Two status lamps sit inside a drive, and their light has to reach its front. Design the part that carries it; both lamps use the same one, so 200,000 a year.

Measure forward from the case's front face, along the light's axis. The lamp is centred 1.45 mm behind that face and shines forward. The circuit board's front edge is 0.4 mm behind it, with the board's underside 0.5 mm above the axis.

Ahead of the face, the part lies in a trough 2.7 mm wide; a metal tab passes 1.26 mm below the axis. The trough ends in a wall at 6.45 mm. From there a round hole widens from 1.77 to 2.0 mm and opens at 9.8 mm, facing a 2.3 mm window in a lever that swings away forward. The part may enter the window by up to 1 mm.

It is slipped in from behind before the board's edge comes up to it, and must then stay without glue. Surroundings reach about 70 °C.

Clear polycarbonate carries the light and stands 70 °C. It is injection-moulded lying in the parting plane and gated on its side, so both end faces stay clear.

The part is a stepped round rod. The rear body is 2.2 in diameter, as large as the trough allows with 0.16 left above the tab. It gathers light close to the lamp. The front is 1.6, which passes the hole's 1.77 narrow end.

The step between them rests on the wall at 6.45 and stops the part going forward. The body is 6.6 long and ends 0.25 ahead of the board's edge. Its top rises 0.6 above the board's underside, so the board blocks the way back. No clip or glue is needed.

The front section is 3.95 long and reaches 0.6 into the lever's window. A 0.2 chamfer leads it into the hole.

The model, in CadQuery:

```python
"""Light pipe. x = 0 is the step, 6.45 mm ahead of the case's front face; +x runs back toward the lamp.

BOARD_FRONT, PIPE_TIP and PIPE_END are measured from the case's front face, also positive toward the lamp.
"""

import cadquery as cq

PLAY = 0.2  # between the metal tab's end and the wall that the step rests on
TAB_L = 6.25
BOARD_FRONT = 0.4
REBATE = TAB_L + PLAY
PIPE_D = 1.6
PIPE_BODY = 2.2
PIPE_TIP = -10.4
PIPE_END = BOARD_FRONT - 0.25

# about its shoulder
body = cq.Workplane("YZ").circle(PIPE_BODY / 2).extrude(PIPE_END + REBATE)
pipe = (
    cq.Workplane("YZ")
    .circle(PIPE_D / 2)
    .extrude(PIPE_TIP + REBATE)
    .faces("<X")
    .edges()
    .chamfer(0.2)
    .union(body)
)

result = pipe
```
